Two taper roller bearings on a pinion's 20 mm shank stand back to back, and the distance between their inner rings decides how hard they are preloaded. Taking the front ring's face as zero, the rear ring's face comes at a nominal 5 mm, the same as the shoulder between the two outer rings, which has a 37 mm bore. This part keeps that distance while a screw clamps both rings along the shank with about 9 kN; it turns with them at 3,000 rpm in oil, and 2,500 are made a year.

Only the length has to be exact. The ring is turned and parted off from C45 bar, and both end faces are then ground, which makes them parallel and brings the length to the value that gives the right preload. The nominal 5 mm matches the shoulder between the outer rings.

The bore is 20.1 mm, so the ring slides over the shank and doesn't disturb the bearings' fit. At 25 mm outside it keeps 6 mm clear of the shoulder's bore all round. Its section is 174 mm², so 9 kN of clamping makes 52 MPa. C45 carries that without hardening, and the ring keeps its length. It needs no other features, because the clamped faces carry it round.

CAD program (CadQuery, mm):

```python
"""Bearing spacer."""

import cadquery as cq

SPACER = (20.1, 25, 5)

result = (
    cq.Workplane("XY")
    .circle(SPACER[1] / 2)
    .circle(SPACER[0] / 2)
    .extrude(SPACER[2])
)
```
